Design the piece that holds a satellite receiver with a built-in compass on top of a drone's mast. The mast is a plain upright tube, 12 mm outside, and the receiver is a disc 62 mm across, 14.3 mm high and 45 g, with a flat underside out to 27 mm from its centre; its cable leaves downward through a 6 mm boss that is 26 mm off centre and stands 4 mm below the underside. Neither neighbour has screw holes. The piece lives in rain, sun and crop spray, with rotor vibration, and 3,000 are needed each year.

The compass rules out steel, and without screw holes the receiver has to be taped to a broad flat face. A small moulding in glass-filled nylon gives both, with the tube socket in the same piece.

The disc is 44 mm across. Its edge then passes 1 mm inside the cable boss, and it still offers about 1,500 mm² of tape for a 45 g receiver. It is 2.5 mm thick.

Below it a skirt 12 mm long goes over the outside of the tube. Its bore is 12.1 mm at the top and opens to 12.4 mm at the mouth, which gives the mould its draft and leaves a thin gap for glue. The disc closes the tube's end, so rain can't run down inside the mast. A small cone where skirt meets disc thickens the corner that vibration bends. Everything is round about one axis and leaves a plain two-part mould.

The model, in build123d:

```python
"""Puck seat."""

from build123d import *

MAST_D = 12
SEAT_T = 2.5


def spin(profile, plane=Plane.XY, arc=360, mode=Mode.ADD):
    """Revolves (radius, height) points about the plane's normal; a third size rounds that corner."""
    with BuildSketch(Plane(plane.origin, x_dir=plane.x_dir, z_dir=-plane.y_dir)) as section:
        Polygon(*[point[:2] for point in profile], align=None)
        for r, z, radius in (point for point in profile if len(point) == 3):
            fillet(section.vertices().sort_by_distance((r, z, 0))[0], radius)
    revolve(section.sketch, Axis(plane.origin, plane.z_dir), arc, mode=mode)


with BuildPart() as seat:
    spin([(0, 0), (MAST_D / 2 + 0.05, 0), (MAST_D / 2 + 0.18, -12), (8.2, -12), (8.5, -1), (9.5, 0), (22, 0), (22, SEAT_T), (0, SEAT_T)])

result = seat.part
```
